A glossy dark panel on a toy robot's belly should look like an instrument window; it has no electrical function. It lies on the front shell, whose level sections are superellipses about x = 0, y = 4 (y rearward, z up). At z = 17, 25 and 33 their half widths are 31.2, 31.5 and 31.1 mm, their forward depths 25.3, 26.6 and 25.9, and their exponents 3, 3.05 and 2.75. The half widths are those at y = 4; for draft they shrink by 0.026 mm with each mm forward of it. Two 2.8 mm holes at x = ±13, z = 25.1 run along y to flat seats inside the shell at y = -18.8. Keep within z = 11 to 38 and 25 mm either side of the middle. It is the foremost point of a 200 g toy that falls 0.9 m, and children must not be able to prise it off. The yearly need is 100,000.

As the foremost point it takes the fall, so it is polycarbonate, which is tough and comes glossy from a polished mould.

It measures 41.8 x 20.6 mm with 4 mm corners. Its back follows the belly 0.08 mm clear, so it does not rock on the curve. The field is about 1.6 mm thick. A 2 mm border and the raised figures stand 0.45 mm higher and keep scratches off the field. The outer edge is rounded by 1.3 mm, which leaves little for a fingernail.

Two 2.6 mm pins pass through the shell and are staked with heat into heads 4.4 mm across and 0.9 mm high. No screw shows, and it cannot be prised off without breaking a pin. The pins are moulded 2.6 mm longer than the seat, since 0.9 x (4.4/2.6)² is the length whose volume fills the head. They are straight along y, like the rest of the panel, so a two-plate mould makes it.

The model, in CadQuery:

```python
"""Belly panel."""

import math
import cadquery as cq

SEAM = 4
TRIM_GAP = 0.08  # under trim that lies on the skin
BODY = [(3.2, 23, 4.5, 17, 2), (4.2, 25.8, 9, 21, 2), (6.2, 28, 15, 24.5, 2.1), (10, 30, 21.6, 27.5, 2.5), (17, 31.2, 25.3, 29.2, 3),
        (25, 31.5, 26.6, 29.6, 3.05), (33, 31.1, 25.9, 29.3, 2.75), (41, 29, 22.5, 28.3, 2.4), (49, 26.4, 17.8, 26.6, 2.05), (55, 25.5, 15.4, 25.2, 1.9),
        (59, 25.8, 15.7, 25.2, 1.9), (62.5, 27.8, 18, 26.2, 2), (68, 30, 19.5, 28, 2)]
LEAN = 0.026  # draft of the body's halves at the seam
BELLY, BELLY_Z, BELLY_R, BELLY_T, BELLY_BORDER, BELLY_EDGE = (41.8, 20.6), 25.1, 4, 1.7, 2, 1.3
BELLY_RING_X, BELLY_RING_D, RIDGE_W, RIDGE_H = 11.5, 6.4, 0.9, 0.45
KITE = [(0, 32), (7.6, 22.4), (5, 19.3)]
BELLY_STEP = [(19.2, 20), (8.6, 20), (6.4, 17.4)]
STAKE_X, STAKE_D, STAKE_Y, STAKE_HEAD = 13, 2.6, -18.8, (4.4, 0.9)


def squircle(angle, full):
    """A point of the unit outline that runs from a circle (2) toward a square."""
    c, s = math.cos(angle), math.sin(angle)
    r = (abs(c) ** full + abs(s) ** full) ** (-1 / full)
    return r * c, r * s


def inset(rings, depth):
    """The rings of a skin, moved square to it."""
    def moved(i, j):
        along = rings[i][min(j + 1, len(rings[i]) - 1)] - rings[i][max(j - 1, 0)]
        over = rings[min(i + 1, len(rings) - 1)][j] - rings[max(i - 1, 0)][j]
        return rings[i][j] + along.cross(over).normalized() * depth
    return [[moved(i, j) for j in range(len(ring))] for i, ring in enumerate(rings)]


def body_rings(depth):
    ends = [[2 * a - b for a, b in zip(*BODY[:2])], *BODY, [2 * b - a for a, b in zip(*BODY[-2:])]]
    between = [[(9 * (b + c) - a - d) / 16 for a, b, c, d in zip(*ends[k:k + 4])] for k in range(len(BODY) - 1)]
    rings, floor = [], BODY[0][0]
    for z, half, front, _, full in [row for pair in zip(BODY, between) for row in pair] + [BODY[-1]]:
        rise = max(12 - z, 0) / (12 - floor)  # the underside has its draft too
        points = [squircle(math.pi * k / 20, full) for k in range(21)]
        rings.append([cq.Vector(u * (half - LEAN * front * v), SEAM - front * v, z + LEAN * front * v * rise) for u, v in points])
    rim = inset([[ring[0] + cq.Vector(0, y, 0) for y in (0, 1)] for ring in rings], -depth)
    rings = inset(rings, depth)
    for ring, (edge, _) in zip(rings, rim):
        ring[0], ring[-1] = cq.Vector(edge.x, SEAM, edge.z), cq.Vector(-edge.x, SEAM, edge.z)
    rings[0] = [cq.Vector(p.x, p.y, floor + depth * 0.97 + LEAN * abs(p.y - SEAM)) for p in rings[0]]
    rings[-1] = [cq.Vector(p.x, p.y, BODY[-1][0] + depth / 2) for p in rings[-1]]
    return rings


def body(depth=0):
    """The front half of body and neck, depth under its skin."""
    wires = []
    for ring in body_rings(depth):
        skin = cq.Edge.makeSpline(ring, parameters=list(range(len(ring))))
        wires.append(cq.Wire.assembleEdges([skin, cq.Edge.makeLine(ring[-1], ring[0])]))
    return cq.Solid.makeLoft(wires)


def across(y, z=0):
    """The workplane at y, with x and z as its axes; it looks forward."""
    return cq.Workplane("XZ", origin=(0, y, z))


def on_belly(x, z):
    """The y of the belly's skin before x and z."""
    line = cq.Edge.makeLine(cq.Vector(x, -50, z), cq.Vector(x, 0, z))
    return line.intersect(body()).BoundingBox().ymin


# sunk, but for its border and the raised figures
rings = (
    across(-15, BELLY_Z)
    .pushPoints([(BELLY_RING_X, 0), (-BELLY_RING_X, 0)])
    .circle(BELLY_RING_D / 2)
    .circle(BELLY_RING_D / 2 - RIDGE_W)
    .extrude(15)
)
kite_points = KITE[::-1] + [(-x, z) for x, z in KITE[1:]]
kite = (
    across(-15).polyline(kite_points).close().extrude(15)
    .cut(across(-15).polyline(kite_points).close().offset2D(-RIDGE_W).extrude(15))
)
step_points = BELLY_STEP + [(-x, z) for x, z in BELLY_STEP[::-1]]
step = (
    across(-15)
    .polyline(step_points + [(x * 1.04, z - RIDGE_W) for x, z in step_points[::-1]])
    .close()
    .extrude(15)
)
field = (
    across(-15, BELLY_Z)
    .rect(BELLY[0] - 2 * BELLY_BORDER, BELLY[1] - 2 * BELLY_BORDER)
    .extrude(15)
    .edges("|Y").fillet(BELLY_R - BELLY_BORDER)
    .cut(rings)
    .cut(kite)
    .cut(step)
    .cut(cq.Workplane(obj=body(-BELLY_T)))
)

panel = (
    across(-10, BELLY_Z)
    .rect(*BELLY)
    .extrude(20)
    .edges("|Y").fillet(BELLY_R)
    .intersect(cq.Workplane(obj=body(-BELLY_T - RIDGE_H)))
    .faces("<Y").edges().fillet(BELLY_EDGE)
    .cut(field)
    .cut(cq.Workplane(obj=body(-TRIM_GAP)))
)

head_d, head_h = STAKE_HEAD
end = STAKE_Y + head_h
stakes = [(STAKE_X, 0), (-STAKE_X, 0)]
posts = (
    across(end, BELLY_Z)
    .pushPoints(stakes)
    .circle(STAKE_D / 2)
    .extrude(end - (on_belly(STAKE_X, BELLY_Z) - 0.9))
)
heads = across(end, BELLY_Z).pushPoints(stakes).circle(head_d / 2).extrude(head_h)

result = panel.union(posts).union(heads)
```
